At the end of each arm of a six-rotor drone, one part grips the tube and carries speed controller, motor housing and lamp. Datum: the motor's axis over the tube's axis, x outward.

- Carbon tube, 40 mm outside, ending at x 30. It must not be pierced by a through bolt, and the motor must stay upright.
- Controller: flat heat plate, x −85 to 38, 45 mm wide, above the tube; M3 screws at (−55, 18.5) and (26, −18.5). It sheds its heat into this part.
- Housing over it: x −92 to 46, 64 mm wide; M3 screws from below at x −76 and 30, y ±27.5.
- A cable comes up from the tube at x 9; its plug and a 23 mm wide retainer hang under the controller there.
- Lamp: a 39.8 mm spigot enters from x 46 to 31, held by M3 screws from both sides at x 38.
- Thrust 240 N upward; motor torque 9 N m.
- Volume: 600 a year.

A flat table over a round clamp has the same section all along, so I extrude it in 6063-T6 and saw it to 138 mm. At 600 a year that is some 83 m of profile, enough to carry its die. That is a porthole die, since the bore stays closed until the slit is sawn.

The section is a 4 mm platform, 64 mm wide, joined by a 30 mm neck to a ring of 48 mm outside and 40 mm bore, with a rib below. A 2.5 mm slit turns the rib into two lugs, and two M4 screws close the ring on the tube without a hole through it. Two M3 screws in the ring's sides reach small holes in the tube wall with their tips, and keep the motor upright.

The ring is cut away inboard of x −48, where only the platform is needed, and the lugs slope up to it. Outboard it runs past the tube's end, and so becomes the lamp's socket. A 25 mm hole at x 9 passes plug and retainer; the controller covers it.

The model, in build123d:

```python
"""Motor base."""

from build123d import *

X, Y, Z = Vector(1, 0, 0), Vector(0, 1, 0), Vector(0, 0, 1)
DOWNWARD = (Align.CENTER, Align.CENTER, Align.MAX)
SIDES = (1, -1)


def facing(point, way):
    """A place whose z points along way: the mouth of a hole, or the seat of a screw's head."""
    return Plane(origin=point, z_dir=way).location


CLEAR = {3: 3.4, 4: 4.5, 5: 5.5, 6: 6.6}
TUBE_D = 40
POD_XS = (-92, 46)
POD_W = 64
CLAMP_D, CLAMP_START, PLATFORM_ZS, CLAMP_NECK = 48, -48, (21, 25), 30
LUG_W, LUG_Z, LUG_XS, SLIT = 18, -43, (-30, 28), 2.5
CLAMP_SCREW_XS, CLAMP_SCREW_Z = (-18, 16), -33
TUBE_SCREW_X = -4
LAMP_SCREW_X = 38
RISER_D = 25
HOUSING_SCREWS = [(x, s * 27.5) for x in (-76, 30) for s in SIDES]
ESC_SCREWS = [(-55, 18.5), (26, -18.5)]
HARNESS_X = 9
TUBE_SCREWS = [facing((TUBE_SCREW_X, s * CLAMP_D / 2, 0), Y * s) for s in SIDES]
LAMP_SCREWS = [facing((LAMP_SCREW_X, s * CLAMP_D / 2, 0), Y * s) for s in SIDES]
CLAMP_SCREWS = [facing((x, -LUG_W / 2, CLAMP_SCREW_Z), -Y) for x in CLAMP_SCREW_XS]
BASE_SCREWS = [facing((x, y, PLATFORM_ZS[0]), -Z) for x, y in HOUSING_SCREWS]


def section(*points, plane=Plane.XZ):
    """A closed outline; on the default plane its points are (x, z)."""
    with BuildSketch(plane) as outline:
        with BuildLine():
            Polyline(*points, close=True)
        make_face()
    return outline.sketch


def drill(places, d, depth):
    """Holes that run into the piece from each place."""
    with Locations(*places):
        Cylinder(d / 2, depth, align=DOWNWARD, mode=Mode.SUBTRACT)


def block(xs, ys, zs, mode=Mode.ADD):
    with Locations((sum(xs) / 2, sum(ys) / 2, sum(zs) / 2)):
        Box(abs(xs[1] - xs[0]), abs(ys[1] - ys[0]), abs(zs[1] - zs[0]), mode=mode)


def base_profile():
    """The motor base's extruded section: platform, ring, and a rib that is slit into two lugs."""
    with BuildSketch() as profile:
        Circle(CLAMP_D / 2)
        with Locations((0, PLATFORM_ZS[1])):
            Rectangle(POD_W, PLATFORM_ZS[1] - PLATFORM_ZS[0], align=(Align.CENTER, Align.MAX))
            Rectangle(CLAMP_NECK, PLATFORM_ZS[1], align=(Align.CENTER, Align.MAX))
        Rectangle(LUG_W, -LUG_Z, align=(Align.CENTER, Align.MAX))
        fillet(profile.vertices(), 1)
        Circle(TUBE_D / 2, mode=Mode.SUBTRACT)
    return profile.sketch


LUG_CUTS = [(POD_XS[0], CLAMP_START, PLATFORM_ZS[0]), (LUG_XS[1], POD_XS[1], -CLAMP_D / 2)]
LUG_SLOPE = [(LUG_XS[0], LUG_Z), (CLAMP_START, -CLAMP_D / 2)]
CLAMP_TAPS = [facing((x, -SLIT / 2, CLAMP_SCREW_Z), -Y) for x in CLAMP_SCREW_XS]
ESC_TAPS = [Pos(x, y, PLATFORM_ZS[1]) for x, y in ESC_SCREWS]

with BuildPart() as base:
    extrude(Plane.YZ.offset(POD_XS[0]) * base_profile(), POD_XS[1] - POD_XS[0], dir=X)
    block(POD_XS, (-SLIT / 2, SLIT / 2), (LUG_Z, 0), Mode.SUBTRACT)
    for start, end, z in LUG_CUTS:
        block((start, end), (-POD_W, POD_W), (LUG_Z, z), Mode.SUBTRACT)
    extrude(section(*LUG_SLOPE, (CLAMP_START, LUG_Z)), LUG_W, both=True, mode=Mode.SUBTRACT)
    drill(CLAMP_SCREWS, CLEAR[4], LUG_W / 2)
    drill(CLAMP_TAPS, 4, LUG_W)
    drill(TUBE_SCREWS, 3, CLAMP_D / 4)
    drill(LAMP_SCREWS, CLEAR[3], CLAMP_D / 4)
    drill(BASE_SCREWS, CLEAR[3], CLAMP_D / 4)
    drill(ESC_TAPS, 3, PLATFORM_ZS[1] - PLATFORM_ZS[0])
    drill([Pos(HARNESS_X, 0, PLATFORM_ZS[1])], RISER_D, CLAMP_D / 4)

result = base.part
```
